Datum: a robot shoulder's pitch axis, along y; z runs down the link, and y = 0 is its middle plane.

- Job: covers the -y half of the link below the joint, leaving the next link room to fold.
- Other half shell: 86 mm in radius, meets it at y = 0, ends at z = 144, and has 2.3 mm screw holes at x = ±67, z = 134.
- Next link: its round end, 78 mm in radius, turns about the pitch axis up to 111° either way from straight up. Its half width is 60 mm at 69 mm from the axis, 73 at 107 and 83 at 145.
- Foot cover below: fixed rim at z = 147.
- Inside: frame and joint, within 60 mm of the z axis.
- A 10 mm soft pad lies flush on the outside and should hide the screws.
- People lean on it; no pinching.
- 20 a year.

The next link's motion draws this part's upper edge. In the middle it starts 81 mm from the pitch axis, 3 mm clear of the turning end. From 42 mm sideways it falls away at about 45°, so the folded link finds room. At full fold only about 10 mm or less is left there, so a finger can still be pinched, and travel near people must be limited.

Below the edge it is half a column of 86 mm radius, like the other half shell. A recess 10 mm deep takes the pad and leaves a 5 mm rim along the sloping edge, which protects the foam there. The wall behind it is 3 mm, and the inner radius of 73 mm clears the frame.

Two tabs, 5 mm thick, lie against the other shell. Their screws go in through 7 mm pockets that the pad then covers.

The inward tabs are undercut and would need slides in a mould. Sintered PA12 makes them without tooling at 20 a year.

The part in build123d (millimetres):

```python
"""Shoulder gable shell."""

import math
from types import SimpleNamespace as Sizes
from build123d import *

Y = Vector(0, 1, 0)
Z = Vector(0, 0, 1)
STANDING = (Align.CENTER, Align.CENTER, Align.MIN)
SIDES = (-1, 1)
PITCH = {2.5: 0.45, 3: 0.5, 4: 0.7, 5: 0.8, 6: 1, 8: 1.25}
UPPER_ARM = 290
FOREARM = 335
A1_FACE, A4_FACE, A6_FACE = 130, 196, 190  # output faces, from shoulder, elbow and wrist
BIG = Sizes(name="25", m=4, d=110, ring_screws=102, ring_pilot=90, spline=64, spline_d=85, spline_length=10, out_screws=77,
            flange_d=90, front=-44, rim=8, body_d=94, mount_screws=84, length=96, stator=(70, 42, 28), stack=18,
            brake=(50, 13), tooth=8, pin=(8, 22), pin_circle=106, plate=12, screw=30, mount_screw=25, ratio=160, rated=87, peak=200,
            grid=16, blank=(), keepers=(4, 12), spare=(), dowel=8.5)
SMALL = Sizes(name="17", m=3, d=80, ring_screws=74, ring_pilot=64, spline=43, spline_d=60, spline_length=6.5, out_screws=54,
              flange_d=65, front=-36.5, rim=0, body_d=82, mount_screws=74, length=74, stator=(60, 34, 17), stack=10,
              brake=(44, 11), tooth=5.5, pin=(6, 18), pin_circle=76, plate=10, screw=25, mount_screw=20, ratio=100, rated=26, peak=66,
              grid=20, blank=(0, 5, 10, 15), keepers=(2, 12), spare=(3, 7, 8, 13, 17, 18), dowel=10)
WRIST_OUT = 41  # A5's output face, from the middle plane
SHOULDER_FRAME = Sizes(y=BIG.length / 2, thick=12, eye=48, half_width=48, foot=(A1_FACE - 12, A1_FACE), foot_r=48, rib=(24, 20), window=88)
UPPER_FRAME = Sizes(y=BIG.length / 2, thick=18, eye=49, half_width=44, waist=(78, 6), floor=4, edge=18, saddles=(59, 50), lid=2, screws=(65, 108, 151, 194, 237))
ELBOW_FRAME = Sizes(y=BIG.length / 2, thick=12, eye=46, half_width=36, foot=(A4_FACE - SMALL.length - 10, A4_FACE - SMALL.length), foot_r=42, rib=(58, 28), window=74)
FOREARM_FRAME = Sizes(y=SMALL.length - WRIST_OUT, thick=10, eye=42, half_width=36, foot=(FOREARM - A4_FACE - 10, FOREARM - A4_FACE), foot_r=37, rib=(46, 16), window=98)
WRIST_FRAME = Sizes(y=WRIST_OUT, thick=10, eye=37, half_width=36, foot=(A6_FACE - SMALL.length - 10, A6_FACE - SMALL.length), foot_r=42, rib=(46, 28), window=62)
ROUND = 0.552  # the fullness of a circle
WALL = 3
PAD = 10
PAD_MARGIN = 5
SHOULDER_SKIN = Sizes(rows=((0, 78, 102, 0.92), (15, 77, 102, 0.92), (32, 73, 101, 0.91), (50, 67, 99, 0.88), (68, 66, 96, 0.83), (87, 71, 93, 0.75),
                            (106, 80, 89, 0.64), (125, 85, 87, 0.57), (144, 86, 86, ROUND)),
                      gable=((16, 81), (42, 89), (88, 134)), pad=(58, 52, 118), collar=0, eye=58, gate=49.5, relief=116, seat=60, bosses=(62, 96))
UPPER_SKIN = Sizes(rows=((0, 78, 102, 0.92), (15, 77, 102, 0.92), (32, 72, 101, 0.91), (50, 63, 99, 0.88), (69, 60, 95, 0.83), (88, 64, 90, 0.75),
                         (107, 73, 86, 0.65), (126, 81, 84, 0.58), (144.6, 83, 83, ROUND)),
                   gable=((16, 81), (40, 90), (85, 139)), pad=(58, 48, 126), collar=0, eye=58, gate=45.5, relief=124, seat=66, bosses=(54, 70))
ELBOW_SKIN = Sizes(rows=((0, 78, 102, 0.92), (15, 77, 102, 0.92), (32, 72, 101, 0.91), (50, 63, 99, 0.88), (70, 60, 96, 0.83), (92, 65, 91, 0.75),
                         (115, 74, 85, 0.65), (138, 77, 80, 0.58), (161, 76, 77, 0.56), (184, 75, 75, ROUND)),
                   gable=((16, 81), (40, 90), (77, 130)), pad=(58, 48, 156), collar=156, eye=58, gate=37.5, relief=132, seat=60, bosses=(62, 94))
WRIST_SKIN = Sizes(rows=((0, 71, 96, 0.92), (14, 70, 96, 0.92), (30, 65, 95, 0.91), (47, 58, 93, 0.88), (66, 56, 89, 0.82), (86, 61, 84, 0.73),
                         (107, 69, 78, 0.63), (128, 72, 74, 0.57), (149, 73, 73, ROUND)),
                   gable=((14, 74), (37, 83), (75, 124)), pad=(53, 44, 122), collar=0, eye=45, gate=37.5, relief=117, seat=51, bosses=(52, 78))
FOREARM_SKIN = Sizes(**{**vars(WRIST_SKIN), "seat": 43})
TAB = Sizes(inset=19, back=10, wide=10, lobe=14, gable=5)  # joins a link's two shells


def place(origin=(0, 0, 0), z=Z, x=None):
    return Location(Plane(origin, x_dir=x, z_dir=z))


def holes(points, z, way, d, depth, on=Location(), kind="drill", blind=False, sink=0, counter=None):
    """Holes that start at height z of the frame `on` and run up (1) or down (-1). kind: drill, tap or ream."""
    plane = Plane(on)
    return [Sizes(at=plane.from_local_coords((*p, z)), along=plane.z_dir * way, d=d, depth=depth, kind=kind, blind=blind, sink=sink, counter=counter) for p in points]


def run_out(hole):
    """How far the drill goes on under a blind thread or reamed hole."""
    return 2.5 * PITCH[hole.d] if hole.kind == "tap" else 1 if hole.kind == "ream" else 0


def drill_size(hole):
    return round((hole.d - (PITCH[hole.d] if hole.kind == "tap" else 0.2 if hole.kind == "ream" else 0)) * 20) / 20


def every(groups):
    return [hole for group in vars(groups).values() for hole in group]


def drill(groups):
    """Cuts a piece's holes in the part being built."""
    tools = []
    for hole in every(groups):
        mouth = hole.counter or (hole.d, 0)
        outline = [(0, 0), (max(hole.sink, mouth[0]) / 2, 0)]
        if hole.counter:
            outline += [(mouth[0] / 2, mouth[1]), (hole.d / 2, mouth[1])]
        elif hole.sink:
            outline += [(hole.d / 2, (hole.sink - hole.d) / 2)]
        outline += [(hole.d / 2, hole.depth)]
        if hole.blind and run_out(hole):
            outline += [(drill_size(hole) / 2, hole.depth), (drill_size(hole) / 2, hole.depth + run_out(hole))]
        tools.append(place(hole.at, hole.along) * turned([*outline, (0, outline[-1][1])]))
    add(tools, mode=Mode.SUBTRACT)


def broken(profile):
    """The corners (r, z) of a turned profile; a third number breaks that corner with a chamfer."""
    points = []
    for k, (r, z, *size) in enumerate(profile):
        for other in (profile[k - 1], profile[(k + 1) % len(profile)]) if size else ():
            share = size[0] / math.dist((r, z), other[:2])
            points.append((r + (other[0] - r) * share, z + (other[1] - z) * share))
        points += [] if size else [(r, z)]
    return points


def turned(profile, groups=None):
    with BuildPart() as piece:
        with BuildSketch(Plane.XZ):
            with BuildLine():
                Polyline(*broken(profile), close=True)
            make_face()
        revolve(axis=Axis.Z)
        if groups:
            drill(groups)
    return piece.part


LINKS = {"Shoulder": Sizes(frame=SHOULDER_FRAME, skin=SHOULDER_SKIN, axis="A1 base", inner=BIG, outer=BIG,
                           driven=place((0, 0, A1_FACE), -Z, Y), carries=place((0, -BIG.length / 2, 0), -Y, -Z)),
         "Upper arm": Sizes(frame=UPPER_FRAME, skin=UPPER_SKIN, axis="A2 shoulder", inner=BIG, outer=BIG,
                            driven=place((0, BIG.length / 2, 0), Y, Z), carries=place((0, -BIG.length / 2, UPPER_ARM), -Y, Z)),
         "Elbow": Sizes(frame=ELBOW_FRAME, skin=ELBOW_SKIN, axis="A3 elbow", inner=BIG, outer=SMALL,
                        driven=place((0, BIG.length / 2, 0), Y, Z), carries=place((0, 0, A4_FACE), Z, Y)),
         "Forearm": Sizes(frame=FOREARM_FRAME, skin=FOREARM_SKIN, axis="A4 forearm", inner=SMALL, outer=SMALL,
                          driven=place((0, 0, FOREARM - A4_FACE), -Z, Y), carries=place((0, -WRIST_OUT, 0), -Y, -Z)),
         "Wrist": Sizes(frame=WRIST_FRAME, skin=WRIST_SKIN, axis="A5 wrist", inner=SMALL, outer=SMALL,
                        driven=place((0, WRIST_OUT, 0), Y, Z), carries=place((0, 0, A6_FACE), Z, Y))}
ON_SIDE = Location(Plane.XZ)  # points are (x, z), heights are -y


def tab_points(skin):
    end, r = skin.rows[-1][:2]
    return [(side * (r - TAB.inset), end - TAB.back) for side in SIDES]


def tabs(points):
    """Screw tabs that reach out to the shell's wall."""
    with BuildSketch(Plane.XZ) as outline, Locations(*[(x + math.copysign(15, x), z) for x, z in points]):
        SlotCenterToCenter(30, TAB.wide)
    return outline.sketch


def roof(skin, inset=0, start=0):
    """A gable's outline, set in from its roof line; the upper arm has a roof at each end."""
    end = skin.rows[-1][0]
    (x0, z0), (x1, z1) = skin.gable[-2:]
    eave = UPPER_ARM / 2 if skin is UPPER_SKIN else end + 20
    line = [*skin.gable[:-1], (x0 + (x1 - x0) * (eave - z0) / (z1 - z0), eave)]
    if skin is UPPER_SKIN:
        line += [(x, UPPER_ARM - z) for x, z in line[-2::-1]]
    with BuildSketch(Plane.XZ) as outline:
        Polygon(*line, *[(-x, z) for x, z in line[::-1]], align=None)
        if inset:
            offset(amount=-inset, kind=Kind.INTERSECTION)
        fillet(outline.vertices().filter_by(lambda v: abs(v.X) < x0 + 1), 25 - inset)
        if start:
            Rectangle(400, 2 * start, mode=Mode.SUBTRACT)
    return outline.sketch


def gable_length(skin):
    return UPPER_ARM if skin is UPPER_SKIN else skin.rows[-1][0]


def gable_body(skin, inward=0, inset=0, start=0):
    """The half column opposite a lobe, under its roof."""
    with BuildPart() as column:
        Cylinder(skin.rows[-1][1] - inward, gable_length(skin), align=STANDING, rotation=(0, 0, 90))
        extrude(roof(skin, inset, start), 120, dir=-Y, mode=Mode.INTERSECT)
    return column.part


def gable_tabs(skin):
    return tab_points(skin) + ([(x, UPPER_ARM - z) for x, z in tab_points(skin)] if skin is UPPER_SKIN else [])


def gable_screws(skin):
    return holes(gable_tabs(skin), TAB.gable + 60, -1, 3.4, TAB.gable + 60, ON_SIDE, counter=(7, 60))


def gable_pad(skin, proud=0):
    with BuildPart() as pad:
        add(gable_body(skin, -proud, PAD_MARGIN, skin.collar))
        Cylinder(skin.rows[-1][1] - PAD, 3 * UPPER_ARM, rotation=(0, 0, 90), mode=Mode.SUBTRACT)
    return pad.part


link = "Shoulder"
skin = LINKS[link].skin

with BuildPart() as room:
    add(gable_body(skin, PAD + WALL, WALL))
    if skin.collar:
        add(split(gable_body(skin, WALL, WALL), Plane.XY.offset(skin.collar - WALL), Keep.BOTTOM, mode=Mode.PRIVATE))
    extrude(tabs(gable_tabs(skin)), TAB.gable, both=True, mode=Mode.SUBTRACT)
with BuildPart() as shell:
    add(gable_body(skin))
    add(gable_pad(skin, 1), mode=Mode.SUBTRACT)
    add(room.part, mode=Mode.SUBTRACT)
    drill(Sizes(tabs=gable_screws(skin)))

result = shell.part
```
